- Holds a small twin-eyed ultrasonic sensor against a flat steel bracket on a mobile robot.
- Datum: the bracket's face, at the sensor's middle.
- Sensor body: 44 x 19 mm, 5 mm high, lying flat on the bracket. Its two eyes, 16 mm in diameter and 26 mm apart, stand up to 17 mm and must look out freely.
- The bracket has two tapped M3 holes, 56 mm apart on the line of the eyes.
- In four of six places a body panel begins 15 mm above the bracket.
- Loads are only the screws' pull and vibration; the sensor weighs 11 g and its case shouldn't carry the screws' force.
- Indoors, dry. 3,000 a year.

3,000 a year of a small part with bosses and thin walls pays for a simple mould, so it is injection moulded in ABS.

The part is a shallow cap, 66 x 26 and 7 high, with 2 mm walls. Its roof is 1.5 thick and lies 5.5 mm above the bracket, 0.5 above the top of the sensor's body. A roof level with the body leaves nothing for tolerance: a body 0.1 too high takes part of the screws' pull, and one 0.1 too low rattles. A strip of soft open-cell foam, 1 thick, 8 wide and 18 long, is stuck under the roof between the eyes. The gap presses it to half its thickness, and so it keeps the sensor down. Two openings let the eyes through; they are about 16.4 at the face, 0.2 clear all round, so they also locate the sensor.

The screws pass through two posts that stand on the bracket, 7 in diameter at the foot. With that gap the posts take the pull, not the sensor's case. They stand about 2.5 mm beyond the ends of the body.

Walls lean 1.5° and the openings 1°, so cap and core part cleanly. With its screw heads the cap stays under 9 mm, well below the panel.

The model, in CadQuery:

```python
"""Sonar holder. A moulded cap that shuts the module in against its bracket."""

import cadquery as cq

SONAR_PITCH = 26
SONAR_D = 16
HOLDER = (66, 26, 7)
HOLDER_ROOF = 1.5  # leaves 0.5 above the sensor's body, for a strip of soft foam between the eyes
HOLDER_SCREWS = 56
CLEAR = {3: 3.4, 4: 4.5, 5: 5.5, 6: 6.6, 8: 8.4, 10: 11, 12: 13.5}
BOTH = (1, -1)


def holder_body(inset, roof=0):
    outline = (
        cq.Sketch()
        .rect(HOLDER[0] - 2 * inset, HOLDER[1] - 2 * inset)
        .vertices()
        .fillet(4 - inset)
        .reset()
    )
    return (
        cq.Workplane("XY")
        .placeSketch(outline)
        .extrude(HOLDER[2] - roof, taper=1.5)
        .faces(">Z")
        .edges()
        .fillet(2.5 - inset)
    )


screws = [(s * HOLDER_SCREWS / 2, 0) for s in BOTH]
posts = (
    cq.Workplane("XY")
    .pushPoints(screws)
    .circle(7 / 2)
    .extrude(HOLDER[2] - 1, taper=-1.5)
)
holes = (
    cq.Workplane("XY")
    .pushPoints(screws)
    .circle((CLEAR[3] + 0.2) / 2)
    .pushPoints([(s * SONAR_PITCH / 2, 0) for s in BOTH])
    .circle((SONAR_D + 0.6) / 2)
    .extrude(HOLDER[2], taper=1)
)
holder = holder_body(0).cut(holder_body(2, HOLDER_ROOF)).union(posts).cut(holes)

result = holder
```
